We need the shaft for a water turbine's rotor, 30 a year. Positions in mm from the wheel's inlet face, minus toward the drive.

- Wheel: bore 120 H6, hub −12 to −160, shrunk on from the free end. Key 32 × 18 × 125, centred at −80.
- Nut: M115 × 2, −12 to +11, pressing on the hub only.
- Split bearings: journals 100 h6, +314 to +429 and −487 to −602. The second locates between thrust faces 186 (wheel side) and 138 across.
- Oil seal: 120, −612 to −642.
- Flywheel: 105 r6, −642 to −772, key 28 × 16 × 110 mid-seat.
- Coupling: 95 m6, −772 to −902, key 25 × 14 × 125 mid-seat. An M24 bolt enters this end by up to 47.4.

Loads: 2.3 kN m, 11 kN sideways at −61, 4.5 kN toward the drive. Spray reaches the shaft beside the wheel and must be thrown off without rubbing seals.

The wheel passes over the free end, so nothing there exceeds 115 mm. On the other side the 186 mm thrust face sets the bar: 190 mm C45, turned between centres. Two thirds becomes chips, which is acceptable at 30 a year and leaves no joint in the thrust path.

The wheel's seat is 120.07 mm for a shrink fit and starts at −14, 2 mm inside the hub, so the nut can't bottom on the shaft. A 150 mm shoulder at −160 takes the 4.5 kN. Beyond it the body drops to 110 mm, with radii of 16 and 20 mm at its ends.

The side load bends the 110 mm thread relief with 5.8 kN × 0.386 m, or 17 MPa. Torsion at the coupling keyway, where about 86 mm is left, is 18 MPa.

Two grooves 1.5 mm deep, at +21 and +28, and the large collar's flare throw water off. The keyways are closed and round-ended. The drive end's centre is tapped M24, 54 mm deep. Journals, thrust faces and seats are ground.

The part in FreeCAD (millimetres):

```python
"""Shaft."""

import math

import FreeCAD as App
import Part
from FreeCAD import Vector

RECESS_DEPTH = 12
HUB_END = -160
BORE_D = 120
BAND_D, BAND_W = 108, 16
JOURNAL_D, JOURNAL_L = 100, 115  # ISO 286 h6, for split sleeve bearings
BODY_D, BODY_END = 110, 314
DRIP_GROOVES, DRIP_R = (21, 28), 1.5
THREAD_D = 115
THREAD_END = 16
RELIEF_W, NUT_DRAW = 5, 2  # the seat ends inside the hub, so that the nut bears on the hub alone
SHRINK = 0.07  # r6, so that the hub still grips at runaway speed
SHOULDER_D, SHOULDER_W = 150, 25
THRUST_D, THRUST_W, THRUST_AT = 186, 20, -467
COLLAR_D, COLLAR_W = 138, 10
SEAL_D, SEAL_L = 120, 30  # land for the bearing housing's oil seal
FLYWHEEL_D, FLYWHEEL_L = 105, 130  # ISO 286 r6: the flywheel is shrunk on against its own shoulder
COUPLING_D, COUPLING_L = 95, 130  # ISO 775 / DIN 748 short shaft end, m6; its length places the step
JOURNAL_FIT, SEAT_FIT = -0.01, 0.02  # within h6 and m6
CENTRE_D, CENTRE_CONE_D, CENTRE_DEPTH, CENTRE_ANGLE = 5, 10.6, 11, 60  # DIN 332 A5
TAP_DRILL, TAP_CONE_D, TAP_DEPTH, DRILL_DEPTH = 21, 34.2, 54, 65  # tapped centre M24 after DIN 332 D
EDGE, SHOULDER_EDGE = 1, 0.5
FREE_END = BODY_END + JOURNAL_L + BAND_W
SEAT_AT = -RECESS_DEPTH - NUT_DRAW
THREAD_START = SEAT_AT + RELIEF_W
JOURNAL_AT = THRUST_AT - THRUST_W
COLLAR_AT = JOURNAL_AT - JOURNAL_L
SEAL_AT = COLLAR_AT - COLLAR_W
FLYWHEEL_AT = SEAL_AT - SEAL_L
COUPLING_AT = FLYWHEEL_AT - FLYWHEEL_L
DRIVE_END = COUPLING_AT - COUPLING_L
STEPS = [  # z of a shoulder, its fillet and its chamfer, diameter beyond it
    (FREE_END - BAND_W, 2, EDGE, JOURNAL_D + JOURNAL_FIT),
    (BODY_END, 3, EDGE, BODY_D),
    (THREAD_END, 0.8, 1.5, THREAD_D),
    (THREAD_START, 0.8, 1.5, BODY_D),
    (SEAT_AT, 2, 2, BORE_D + SHRINK),
    (HUB_END, 2.5, EDGE, SHOULDER_D),
    (HUB_END - SHOULDER_W, 16, EDGE, BODY_D),
    (THRUST_AT, 20, EDGE, THRUST_D),
    (JOURNAL_AT, 4, EDGE, JOURNAL_D + JOURNAL_FIT),
    (COLLAR_AT, 4, EDGE, COLLAR_D),
    (SEAL_AT, 3, EDGE, SEAL_D),
    (FLYWHEEL_AT, 2.5, SHOULDER_EDGE, FLYWHEEL_D + SHRINK),
    (COUPLING_AT, 1.2, SHOULDER_EDGE, COUPLING_D + SEAT_FIT),
]
KEYS = {
    "Runner key": (32, 18, 125, 11, BORE_D, SEAT_AT - 66),
    "Flywheel key": (28, 16, 110, 10, FLYWHEEL_D, FLYWHEEL_AT - FLYWHEEL_L / 2),
    "Coupling key": (25, 14, 125, 9, COUPLING_D, COUPLING_AT - COUPLING_L / 2),
}
KEY_GRIP = 0.04
BOLT_D = 24


def shaft_section():
    r = BAND_D / 2
    # each corner is a point, a chamfer (2 points) or a fillet (3 points), from the free end down
    corners = [[(0, FREE_END)], [(r - EDGE, FREE_END), (r, FREE_END - EDGE)]]
    for z, radius, edge, d in STEPS:
        root, rim = sorted((r, d / 2))
        side = 1 if r < d / 2 else -1  # where the thinner part lies
        mid = radius * (1 - math.sqrt(0.5))
        fillet = [(root, z + side * radius), (root + mid, z + side * mid), (root + radius, z)]
        chamfer = [(rim - edge, z), (rim, z - side * edge)]
        if side > 0:
            corners += [fillet, chamfer]
        else:
            corners += [chamfer[::-1], fillet[::-1]]
        r = d / 2
    corners += [[(r, DRIVE_END + EDGE), (r - EDGE, DRIVE_END)], [(0, DRIVE_END)]]

    corners = [[Vector(x, 0, z) for x, z in corner] for corner in corners]
    edges = []
    for corner, following in zip(corners, corners[1:] + corners[:1]):
        if len(corner) == 3:
            edges.append(Part.Arc(*corner).toShape())
        elif len(corner) == 2:
            edges.append(Part.LineSegment(*corner).toShape())
        edges.append(Part.LineSegment(corner[-1], following[0]).toShape())
    return Part.Face(Part.Wire(edges))


def keyway(width, height, length, depth, seat_d, z):
    x = seat_d / 2 - depth
    r = (width - KEY_GRIP) / 2
    s = length / 2 - r
    a, b = Vector(x, -r, z - s), Vector(x, -r, z + s)
    c, d = Vector(x, r, z + s), Vector(x, r, z - s)
    slot = Part.Wire([
        Part.LineSegment(a, b).toShape(),
        Part.Arc(b, Vector(x, 0, z + length / 2), c).toShape(),
        Part.LineSegment(c, d).toShape(),
        Part.Arc(d, Vector(x, 0, z - length / 2), a).toShape(),
    ])
    return Part.Face(slot).extrude(Vector(height, 0, 0))


def countersunk_hole(diameter, cone_d, depth, at, direction):
    cone_height = cone_d / 2 / math.tan(math.radians(CENTRE_ANGLE / 2))
    hole = Part.makeCylinder(diameter / 2, depth, at, direction)
    return hole.fuse(Part.makeCone(cone_d / 2, 0, cone_height, at, direction))


shaft = shaft_section().revolve(Vector(0, 0, 0), Vector(0, 0, 1), 360)
for z in DRIP_GROOVES:
    shaft = shaft.cut(Part.makeTorus(BODY_D / 2, DRIP_R, Vector(0, 0, z)))
for key in KEYS.values():
    shaft = shaft.cut(keyway(*key))

free_end, drive_end = Vector(0, 0, FREE_END), Vector(0, 0, DRIVE_END)
up, down = Vector(0, 0, 1), Vector(0, 0, -1)
shaft = shaft.cut(countersunk_hole(CENTRE_D, CENTRE_CONE_D, CENTRE_DEPTH, free_end, down))
shaft = shaft.cut(countersunk_hole(BOLT_D, TAP_CONE_D, TAP_DEPTH, drive_end, up))
shaft = shaft.cut(Part.makeCylinder(TAP_DRILL / 2, DRILL_DEPTH, drive_end, up))

result = shaft
Part.show(result)
```
